As a car this toy needs a tail block behind its right rear fender, and as a robot it stands on that same block, leaning 4° forward. From the ankle's axis (x rearward, z up) and the car's middle (y to the right), in mm, leg and fender end at x −3.5, and a 5.4 mm boss of the fender at x −9.7, z 10 offers y 28.9 to 32.5 for an attachment. The toe, y 9.1 to 26.1 and reaching 32 mm from the axis, turns 86°, with friction that holds about 0.21 N m, on a steel pin of 2.5 x 24 mm with a 2.7 mm knurl and a 3.9 mm head 0.8 mm thick, pressed in from the middle, and must be stopped when its flat back lies 3.25 above the axis; the floor then passes through x 3.5, z −3.5 and falls away by 4° toward higher z. The whole robot weighs 3.6 N, the car may be 110 mm wide, and 100,000 are needed a year.

The toe's stop is solid: the roof of the toe's notch, 3.3 mm above the axis, meets the toe's back and ends its swing outward. Standing load pushes the toe the other way, back toward the leg, so the hinge's friction must bear it and not the stop. The robot's whole weight on the tip of one toe gives 3.6 N x 32 mm = 0.12 N m, and the hinge holds about 0.21 N m.

The block is a shallow ABS cup, 6.9 mm deep with a 1.8 mm sole, left solid round the pin. The pin's knurl sits in the inboard cheek, its head is sunk 0.9 mm, and its nose is carried in the outboard cheek.

A sole thick enough for the 4° would sink and cost plastic. Four ribs, 1.8 mm thick, are cut to the floor's slope instead, and the highest stands about 2.6 mm proud. A lug, about 3 mm thick with a 5.65 mm eye, reaches forward onto the fender's boss, where the leg traps it when it is screwed on.

CAD program (CadQuery, mm):

```python
"""Right heel, drawn in the car's place: x rearward from the nose, y to the right from the middle, z up from the ground.

The ankle's axis, from which the brief measures, lies at x 230.5, z 7.5.
"""

from math import copysign, radians, sin, tan
import cadquery as cq

WALL = 1.8
DRAFT = 1
PLAY = 0.1  # a side at a face
BOSS_D = 5.4
SCREW_FLOOR = 1.4
COLLAR = 0.9
LUG_HOLE = BOSS_D + 0.25
LUG_OFF = SCREW_FLOOR + COLLAR
PIN_D = 2.5
LONG_PIN_L = 24
HEAD_RIM = 0.7
HEAD_SUNK = 0.9
FAST = 0.12
BELLY = 4
SHIN_END = 227
SHIN_SEAM = 32.5
HEEL_SCREW = (220.8, 17.5)
HEEL_SEAT = 26.6
SOLE_X = 234
ANKLE = (230.5, 7.5)
TOE_Y = 17.6
TOE_HALF = 8.5
HEEL_LUG = 5.6
LEAN, TREADS = 4, (16, 24, 32, 39.2)  # the robot stands leaning forward, against the weight of the canopy on its back
HEEL = [(4.5, BELLY), (4.5, 26, 1), (10, 28, 1), (12, 30, 2), (21, 30, 1), (22.5, 42.6, 2), (44, 42.6, 4), (47, 29, 1), (49.5, 27, 2), (49.5, 20, 2), (47.5, 18.5), (49, 17, 1), (48, 8, 2), (43, BELLY, 2)]


def rect(u0, u1, v0, v1, radius=0):
    return [(u0, v0, radius), (u1, v0, radius), (u1, v1, radius), (u0, v1, radius)]


def inset(shape, by):
    """The shape made smaller all round."""
    points, out = [cq.Vector(p[0], p[1]) for p in shape], []
    hand = copysign(1, sum(a.cross(b).z for a, b in zip(points, points[1:] + points[:1])))
    for k, p in enumerate(points):
        a, b = (p - points[k - 1]).normalized(), (points[(k + 1) % len(points)] - p).normalized()
        bend = a.cross(b).z
        moved = p + (b - a) * (by * hand / bend)
        radius = shape[k][2] if len(shape[k]) > 2 else 0
        out.append((moved.x, moved.y, max(radius - by * copysign(1, bend * hand), 0.2) if radius > 0 else 0))
    return out


def outline(level, shape):
    """The shape as a wire at that level."""
    points = [cq.Vector(p[0], p[1]) for p in shape]
    path = cq.Workplane("YZ", origin=(level, 0, 0))
    for k, p in enumerate(points):
        radius = shape[k][2] if len(shape[k]) > 2 else 0
        a, b = (points[k - 1] - p).normalized(), (points[(k + 1) % len(points)] - p).normalized()
        half = a.getAngle(b) / 2
        enter, leave = p + a * (radius / tan(half)), p + b * (radius / tan(half))
        path = path.lineTo(enter.x, enter.y) if k else path.moveTo(enter.x, enter.y)
        if radius:
            middle = p + (a + b).normalized() * (radius * (1 / sin(half) - 1))
            path = path.threePointArc((middle.x, middle.y), (leave.x, leave.y))
    return path.close().val()


def prism(start, end, shape, draft=DRAFT, widest=None):
    """The shape drawn from start to end, with draft away from start (or from the level widest)."""
    levels = [start, end] if widest is None else [start, widest, end]
    widest = start if widest is None else widest
    wires = [outline(w, inset(shape, abs(w - widest) * tan(radians(draft)))) for w in levels]
    return cq.Workplane(obj=cq.Solid.makeLoft(wires, True))


def knurl_hole(face, end, spot, diameter, sunk=HEAD_SUNK):
    """The hole in which a pin is fast, with a lead-in and a recess for its head."""
    seat = face + sunk
    head = diameter / 2 + HEAD_RIM + 0.15
    bore = (diameter + FAST) / 2
    mouth = bore + 0.25 - 0.01 * tan(radians(30))
    return (
        cq.Workplane("XY", origin=(spot[0], 0, spot[1]))
        .polyline([
            (0, face - 1),
            (head, face - 1),
            (head, seat),
            (mouth, seat),
            (bore, seat + (mouth - bore) / tan(radians(30))),
            (bore, end),
            (0, end),
        ])
        .close()
        .revolve(360, (0, 0, 0), (0, 1, 0))
    )


def make_right_heel():
    front = SHIN_END + PLAY
    lug = HEEL_SEAT + LUG_OFF + PLAY
    heel = (
        prism(front, SOLE_X, HEEL, draft=1.5)
        .cut(prism(front, SOLE_X - WALL, heel_room()))
        .cut(prism(front - 1, SOLE_X + 1, toe_notch(), draft=-0.6, widest=ANKLE[0]))
        .union(prism(HEEL_SCREW[0] - HEEL_LUG + 0.5, SOLE_X - 1, rect(lug + 0.1, SHIN_SEAM - 0.25, HEEL_SCREW[1] - HEEL_LUG, HEEL_SCREW[1] + HEEL_LUG), draft=-0.6))
    )
    screw_hole = (
        cq.Workplane("XZ", origin=(HEEL_SCREW[0], lug - 1, HEEL_SCREW[1]))
        .circle(LUG_HOLE / 2)
        .extrude(-(SHIN_SEAM - lug + 1))
    )
    heel = heel.cut(screw_hole)
    heel = heel.cut(knurl_hole(HEEL[0][0], HEEL[0][0] + HEAD_SUNK + LONG_PIN_L + 0.6, ANKLE, PIN_D))
    floor = (
        cq.Workplane("XZ")
        .polyline([(front, BELLY), (SOLE_X, BELLY), (SOLE_X + 40 * tan(radians(LEAN)), BELLY + 40), (front, BELLY + 40)])
        .close()
        .extrude(-50)
    )
    for v in TREADS:
        tread = prism(SOLE_X - 0.5, SOLE_X + 3, rect(25, 40, v, v + WALL, 0.6), draft=3)
        heel = heel.union(tread.intersect(floor))
    return heel


def toe_notch():
    return rect(TOE_Y - TOE_HALF - PLAY, TOE_Y + TOE_HALF + PLAY, 0, ANKLE[1] + 3.3)


def heel_room():
    return [(6.3, 13), (6.3, 24.5), (13, 28.2), (22.7, 28.2), (23.9, 38.6), (42.9, 38.6, 2), (45.7, 27), (45.9, 9), (42.3, 5.8), (31.6, 5.8), (31.6, 13)]


result = make_right_heel()
```
